Inside a stepper motor's rear cap, four winding leads of 0.18 mm wire must be joined to a plug header; 20,000 a year. Take the motor's axis as datum, looking toward the plug side. The header has six 0.5 mm tails at 1.5 mm pitch in a row 9.4 mm out, and its body is 10.5 mm wide. Two 1.2 mm pegs stand 8 mm out and 4.65 mm to either side. The bearing boss has a radius of 6.26 mm, and the cap's wall is an octagon 8.83 mm from the axis, with an opening 11.9 mm wide toward the plug. There is 1.3 mm of room along the axis in the opening, peg heads included, but only 0.8 mm beside it, where the cap has two pads, 45° to either side of the plug, to back the board. Each phase carries 0.5 A, and customers may push or tug the plug with 20 N.

A routed FR4 board, 0.8 mm thick, leaves room for the melted peg heads. The main question is where the plug's force goes, because two small pegs and soldered wires should not take it.

The inner edge lies 6.4 mm from the axis, so a push on the plug soon rests the board on the bearing boss. Two wings spread past the opening and reach 8.7 mm, 0.13 mm short of the wall, and catch there on a pull. That wall stands at 45° to the pull, so the board travels 0.18 mm before it catches. The 1.3 mm peg holes give only 0.05 mm of play each way, so the pegs must bend about 0.09 mm on a push and 0.13 mm on a pull before boss or wall takes over. That has to be tested.

The board is 11.6 mm wide in the opening and steps in to 10.5 mm under the header. Its six holes are 0.7 mm for the 0.5 mm tails. Four open grooves, 1 mm wide at 1.8 mm pitch, run in from the inner edge, so the leads are laid in from the side and need no threading through holes.

The part in CadQuery (millimetres):

```python
"""Winding board. The motor's axis is z, the plug lies on the -x side, and z = 0 is the rear face, away from the windings."""

import cadquery as cq
from math import cos, radians, sin, tan

FRAME = 20
POLES = 8
POLE_PITCH = 360 / POLES
HEADER_PROUD = 4.5
ZH_W = 10.5
ZH_PINS, ZH_PITCH = 6, 1.5
ZH_ROW = 5.1
ZH_HOLE = 0.7
ZH_MOUTH = FRAME / 2 + HEADER_PROUD
WINDING_BOARD_T = 0.8
WINDING_BOARD_IN, WINDING_BOARD_STEP, WINDING_BOARD_OUT = 6.4, 9.4, 13.2  # from the axis
WINDING_BOARD_W = 11.6
WING_OUT, WING_L = 8.7, 1.5  # the plug pushes the board against the bearing boss and pulls its wings against the cap's wall
LEAD_PITCH, LEAD_GROOVE_W, LEAD_GROOVE_END = 1.8, 1, 7.2  # the four leads are laid into open grooves, and soldered on the board's rear face
POST_AT = (-8, 4.65)
BOARD_PEG_HOLE = 1.3


def turned(point, angle):
    (x, y), a = point, radians(angle)
    return (x * cos(a) - y * sin(a), x * sin(a) + y * cos(a))


def both_sides(x, y):
    return [(x, y), (x, -y)]


def row(x, pitch, count):
    return [(x, (k - (count - 1) / 2) * pitch) for k in range(count)]


def slope(height, draft):
    return height * tan(radians(draft))


ZH_SPOTS = row(ZH_ROW - ZH_MOUTH, ZH_PITCH, ZH_PINS)
LEAD_GROOVE_L = 3 * LEAD_GROOVE_W
LEAD_GROOVES = row(LEAD_GROOVE_L / 2 - LEAD_GROOVE_END, LEAD_PITCH, 4)


def winding_board_outline():
    side = WINDING_BOARD_W / 2
    wing = [turned((r, -WING_L), 180 - POLE_PITCH) for r in (WINDING_BOARD_IN, WING_OUT)]
    half = [(-WINDING_BOARD_IN, slope(WINDING_BOARD_IN, POLE_PITCH / 2)), *wing, (side - WING_OUT / cos(radians(POLE_PITCH)), side),
            (0.5 - WINDING_BOARD_STEP, side), (-0.5 - WINDING_BOARD_STEP, ZH_W / 2), (-WINDING_BOARD_OUT, ZH_W / 2)]
    return half + [(x, -y) for x, y in reversed(half)]


result = (
    cq.Workplane("XY")
    .polyline(winding_board_outline()).close()
    .extrude(WINDING_BOARD_T)
    .pushPoints(LEAD_GROOVES).slot2D(LEAD_GROOVE_L, LEAD_GROOVE_W).cutThruAll()
    .pushPoints(ZH_SPOTS).circle(ZH_HOLE / 2).cutThruAll()
    .pushPoints(both_sides(*POST_AT)).circle(BOARD_PEG_HOLE / 2).cutThruAll()
)
```
